The battery of a small quadcopter must not slide on the smooth roof plate or rest on its screw heads. Design the layer between them; 2,000 a year, used outdoors. Origin at the middle of the craft, x forward, y left, in mm.

Screw heads, 5.7 across and 1.65 high, stand at (±28.5, ±12.5), (65, ±12.5) and (−76.5, ±10.8). Strap slots start 12.6 from the centre line, between x = ±21.5. Behind x = −40 the plate's edge is at y = ±14.2. M2 holes at (±10, ±10) stay reachable.

Keep the plate's vents open:
- a group within 7.6 of the origin
- cross slots at x = 14.3 and −22.2, 16.6 × 2
- chevrons 2 wide with tips centred at x = −31 and −38, legs running 4.4 back and 7 out
- diamonds from x = −10.5 to −18.5 and −47.6 to −57.5
- two slanted leaves between x = −57 and −70

The battery weighs 250 g and pulls up to 25 N. Straps hold it down.

Grip and weather point to EPDM rubber. At 2 mm it stands 0.35 mm above the screw heads, so the battery rests on rubber. It comes as self-adhesive sheet, and a steel-rule die cuts the outline and all openings in one stroke.

Beside the strap slots the pad ends at y = ±12.6, level with their inner edges, so the straps run free. Further back it widens to 28 mm, 0.2 mm inside the plate's edges. It runs from x = 13.3, the rear edge of the front cross slot, to about −77; a pad set 0.5 mm too far forward covers a quarter of that slot. So the front edge must move back to x = 12.8, with its corner circles centred at (12, ±8.7) instead of (12.5, ±9.5). The front screw heads lie beyond it, and the battery bridges over the nearest pair.

Notches of 3.4 mm radius clear the four rear heads by 0.55 mm. Smaller notches of 2.2 mm radius leave the M2 holes open.

The pad is placed by hand, so its vents are 0.5 mm wider on each side than the plate's. One rounded window, 15.4 mm square, clears the whole middle group.

The model, in build123d:

```python
"""Battery pad."""

import math
from build123d import *

MID_POST = (28.5, 12.5)
TAIL_POST = (-76.5, 10.8)
PAD_T = 2


def both_sides(half):
    """The whole outline from its left half, nose to tail."""
    return half + [(x, -y, r) for x, y, r in reversed(half) if y]


VENT_W = 2
VENT_R = VENT_W / 2
CHEVRON = (4.4, 7)  # the tip of a leg, from the apex
CROSS_SLOT_L = 16.6
CROSS_SLOTS = (14.3, -22.2)
DECK_CHEVRONS = (-31, -38)
DECK_DIAMONDS = [both_sides([(-11.5, 0, VENT_R), (-13.3, 1.4, VENT_R), (-17.5, 0, VENT_R)]),
                 both_sides([(-48.6, 0, VENT_R), (-54, 2.8, VENT_R), (-56.5, 0, VENT_R)])]
DECK_LEAF = [(-68.2, 2.3, 0.9), (-63.5, 2.4, 0.9), (-58.6, 7.5, 0.9), (-63.3, 6.5, 0.9)]
PAD_MARGIN = 0.5  # its vents are so much wider than the plate's, a side
PAD_R = 0.8
PAD_SIDE = 11.8
PAD_SCREW_R = 3.4
PAD_HOLE_R = 2.2
PAD_OUTLINE = both_sides([
    (12.5, 9.5, PAD_R), (9.6, 10.6, -PAD_HOLE_R), (6.6, PAD_SIDE, PAD_R),
    (-7.2, PAD_SIDE, PAD_R), (-10.2, 10.4, -PAD_HOLE_R), (-13.2, PAD_SIDE, PAD_R),
    (-24.3, PAD_SIDE, PAD_R), (-MID_POST[0], MID_POST[1], -PAD_SCREW_R), (-32.8, 12.2, PAD_R), (-48, -46, 60),
    (-72.2, 13.2, PAD_R), (*TAIL_POST, -PAD_SCREW_R), (-76, 6.4, PAD_R), (-76, 4.8, PAD_R), (-81.2, 0, -6),
])
PAD_WINDOW = 15.4
PAD_WINDOW_R = 5.5


def outline(circles, grow=0):
    """The face inside the circles and their tangents, grown all round."""
    ring = [(Vector(x, y), r + grow) for x, y, r in circles]
    runs = []
    for (a, ra), (b, rb) in zip(ring, ring[1:] + ring[:1]):
        heading = (b - a).normalized().rotate(Axis.Z, -math.degrees(math.asin((rb - ra) / (b - a).length)))
        left = heading.rotate(Axis.Z, 90)
        runs.append((a - left * ra, b - left * rb, heading))
    with BuildSketch() as face:
        with BuildLine():
            for (start, end, heading), (onward, _, _) in zip(runs, runs[1:] + runs[:1]):
                Line(start, end)
                if (onward - end).length > 1e-6:
                    TangentArc(end, onward, tangent=heading)
        make_face()
    return face.sketch


def chevron(width):
    """A V-shaped vent with its apex on the origin, open toward +x."""
    crook = width / 2 / math.cos(math.atan2(*CHEVRON))
    return outline(both_sides([(crook, 0, 0), (*CHEVRON, width / 2), (0, 0, width / 2)]))


def deck_vents(grow):
    """The vents that the top plate and the battery pad share."""
    with BuildSketch() as vents:
        add(outline(DECK_LEAF, grow))
        mirror(about=Plane.XZ)
        for diamond in DECK_DIAMONDS:
            add(outline(diamond, grow))
        with Locations([(x, 0) for x in DECK_CHEVRONS]):
            add(chevron(VENT_W + 2 * grow), rotation=180)
        with Locations((CROSS_SLOTS[1], 0)):
            SlotOverall(CROSS_SLOT_L + 2 * grow, VENT_W + 2 * grow, rotation=90)
    return vents.sketch


with BuildPart() as pad:
    with BuildSketch():
        add(outline(PAD_OUTLINE))
        add(deck_vents(PAD_MARGIN), mode=Mode.SUBTRACT)
        RectangleRounded(PAD_WINDOW, PAD_WINDOW, PAD_WINDOW_R, mode=Mode.SUBTRACT)
    extrude(amount=PAD_T)

result = pad.part
```
